- Job: close the rear window of a robot's cast base and carry its connectors, six brake buttons, a circuit board and a battery.
- Datum: the middle of the base's underside; x across, z up.
- Window: x = ±112, z = 26 to 124. Six M5 threads at x = −122, 0 and 122, z = 18 and 132. The wall round it is 290 mm wide and 150 mm high.
- Power socket at (−53, 49): 82 × 35 opening, four M4 at ±51.5 and ±16.
- Signal socket at (−14, 107): 20 mm hole, four M3 at ±10.
- M12 buttons at z = 81, every 17 mm from x = −102 to −17.
- Board on M3 spacers at x = 13 and 103, z = 37 and 113.
- Battery: M3 at (−105, 107) and (−33, 107).
- Earth lug: M4 at (−1, 86).
- Indoors, chips. 60 a year.

Everything that plugs in or is pressed should come off with one plate, so that board and battery can be wired on the bench. The plate is 264 by 130 mm. It covers the window with 20 mm to spare at each side and 16 mm above and below, and six 5.5 mm holes meet the base's threads.

I use 3 mm DC01. Its thickness comes from the threads: M4 gets four turns and M3 six, so sockets, spacers and battery screw straight into the sheet without loose nuts behind it. Thinner sheet would leave M4 with fewer than three turns at 2 mm.

The outline, the socket's opening and all holes are laser-cut in one pass, then tapped. The buttons get 12.3 mm holes. The corners are rounded 5 mm. The plate is painted, but the earth screw's face must stay bare, since the plate is earthed there.

The part in FreeCAD (millimetres):

```python
"""Connector plate. x and z count from the brief's datum; y = 0 is the face that lies on the base's rear wall, 343 mm behind that datum, and -y points outward."""

import FreeCAD as App
import Part
from FreeCAD import Vector


def grid(firsts, seconds):
    return [(a, b) for a in firsts for b in seconds]


def both(half, middle=0):
    return middle - half, middle + half


CLEARANCE = {3: 3.4, 4: 4.5, 5: 5.5, 6: 6.6, 8: 9, 10: 11, 12: 13.5, 16: 17.5}
PLATE = dict(half=132, z=(10, 140), sheet=3, screws=grid((-122, 0, 122), (18, 132)), power=(-53, 49), signal=(-14, 107), signal_cut=20, earth=(-1, 86))
POWER_SOCKET = dict(cut=(82, 35), screws=grid(both(51.5), both(16)))  # bulkhead housing, size 16B
BUTTON = dict(at=[(17 * k - 102, 81) for k in range(6)], d=12)  # one for each brake
BOARD = dict(screws=grid((13, 103), (37, 113)))
BATTERY = dict(screws=[(x, 107) for x in both(36, -69)])
POWER_SCREWS = [(PLATE["power"][0] + x, PLATE["power"][1] + z) for x, z in POWER_SOCKET["screws"]]
SIGNAL_SCREWS = grid(both(10, PLATE["signal"][0]), both(10, PLATE["signal"][1]))
PLATE_HOLES = dict(
    rim=(PLATE["screws"], CLEARANCE[5]),
    signal=([PLATE["signal"]], PLATE["signal_cut"]),
    buttons=(BUTTON["at"], BUTTON["d"] + 0.3),
    power=(POWER_SCREWS, 4),
    earth=([PLATE["earth"]], 4),
    small=(SIGNAL_SCREWS + BOARD["screws"] + BATTERY["screws"], 3),
)


def oblong(x0, x1, z0, z1, corner):
    """A block as thick as the sheet, with its corners rounded about y."""
    block = Part.makeBox(x1 - x0, PLATE["sheet"], z1 - z0, Vector(x0, -PLATE["sheet"], z0))
    corners = [e for e in block.Edges if abs(e.tangentAt(e.FirstParameter).y) > 0.9]
    return block.makeFillet(corner, corners)


def drill(table):
    return [
        Part.makeCylinder(d / 2, PLATE["sheet"], Vector(x, -PLATE["sheet"], z), Vector(0, 1, 0))
        for at, d in table.values()
        for x, z in at
    ]


plate = oblong(*both(PLATE["half"]), *PLATE["z"], 5)
power_cut = oblong(
    *both(POWER_SOCKET["cut"][0] / 2, PLATE["power"][0]),
    *both(POWER_SOCKET["cut"][1] / 2, PLATE["power"][1]),
    2,
)
plate = plate.cut([power_cut] + drill(PLATE_HOLES))

result = plate
Part.show(result)
```
